Behind an incubator's chamber is a stainless air box with heater and fans. Its back needs a removable panel through which they can be replaced. The opening may be cut to suit. Datum: centre of the box's back, x across, z up.

- The panel carries the heater on two M10 bushes at (±40, −70). The heater's loops fill x ±104, z −74 to +78.
- Two fans, 123 mm in diameter and 25 mm thick, sit at (±187, 0) against the chamber's wall. Each has three screw lugs that reach 79 mm from its centre.
- It also carries a thermal cut-out on an M4 thread at (−85, −67) and an M4 earth stud at (−110, 18).
- These stay in the box: the evaporator, whose tube bends lie between the fans and the box's back and reach x −144 and +132, with the box's ends at ±251; refrigerant lines at (−170, 75) and (−165, −75), clear 9 mm around their centres; a sensor at (160, −80), clear 7 mm; cables at (±215, −82), clear 13 mm.
- Behind the box, the upper refrigerant line turns down and passes the opening at x −170, its foam 83 mm from the box's back. A tray of circuit boards, 38 mm from the back, is taken off first.
- Damp air, 5 to 85 °C. 400 a year.

A plain rectangle large enough for heater and fans would run into the refrigerant lines, and then the circuit would have to be opened for a failed heater. So the panel is a cross. Its middle, 256 × 192 mm, covers a 224 × 160 mm opening that passes the heater. Its arms, 496 × 124 mm overall, reach the fans. The arms end at z ±62, and the lines' clear zones begin at ±66.

The fans don't come straight out. The evaporator's tube bends leave 107 mm to the box's end at −x and 119 mm at +x, and a fan is 123 mm across. Edge-on and slanted at 45°, its body takes 105 mm, but it must then be levelled to pass the arm's 92 mm high opening, and its lugs need room too. I haven't shown that it gets through, so try it with a fan and the evaporator in place before the opening is settled. If it sticks, smaller fans are needed.

The panel overlaps its opening by 16 mm all round. Eight 4.5 mm screw holes run along the middle of that lap, at (±70, ±88) and (±215, ±54).

I use 1.21 mm stainless 304, laser-cut and left flat. It stands the damp without a coating, so the earth stud gets bare metal. The heater's bushes have 10.5 mm holes; the cut-out gets a 5.4 mm hole for a self-clinching nut.

The model, in build123d:

```python
"""Service panel. It carries the heater, and swings out from between the refrigerant lines.

The brief's datum lies at (0, 100, 402) here, and -y points to the rear.
"""

from build123d import *

THIN_T = 1.21
NUT_HOLE = 5.4
STUD_HOLE = 4
BOX_EARTH = (-110, 420)
AIR_Z = 402
AIR_BACK = 100
SERVICE_WINDOW = [(224, 160), (464, 92)]
SERVICE_LAP = 16
SERVICE_SCREWS = [(s * x, AIR_Z + k * z) for x, z in ((70, 88), (215, 54)) for s in (-1, 1) for k in (-1, 1)]
HEATER_Z = 332
HEATER_HALF = 40
CUTOUT_AT = (-85, 335)
SERVICE_PORTS = [*[((s * HEATER_HALF, HEATER_Z), 10.5, 30) for s in (-1, 1)], (CUTOUT_AT, NUT_HOLE, 17), (BOX_EARTH, STUD_HOLE, 50), *[(q, 4.5, 18) for q in SERVICE_SCREWS]]


def at_y(y):
    """Looks toward the rear."""
    return Plane.XZ.offset(-y)


def holes(plane, points, d, depth):
    """Cuts holes that reach depth to both sides of plane."""
    with Locations(*[plane * Pos(*p) for p in points]):
        Cylinder(d / 2, 2 * depth, mode=Mode.SUBTRACT)


def service_outline(lap):
    with BuildSketch() as cross, Locations((0, AIR_Z)):
        for wide, high in SERVICE_WINDOW:
            RectangleRounded(wide + 2 * lap, high + 2 * lap, 5)
    return cross.sketch


cross = service_outline(SERVICE_LAP)
with BuildPart() as p:
    extrude(at_y(AIR_BACK) * cross, THIN_T)
    for place, d, _ in SERVICE_PORTS:
        holes(at_y(AIR_BACK), [place], d, THIN_T)

result = p.part
```
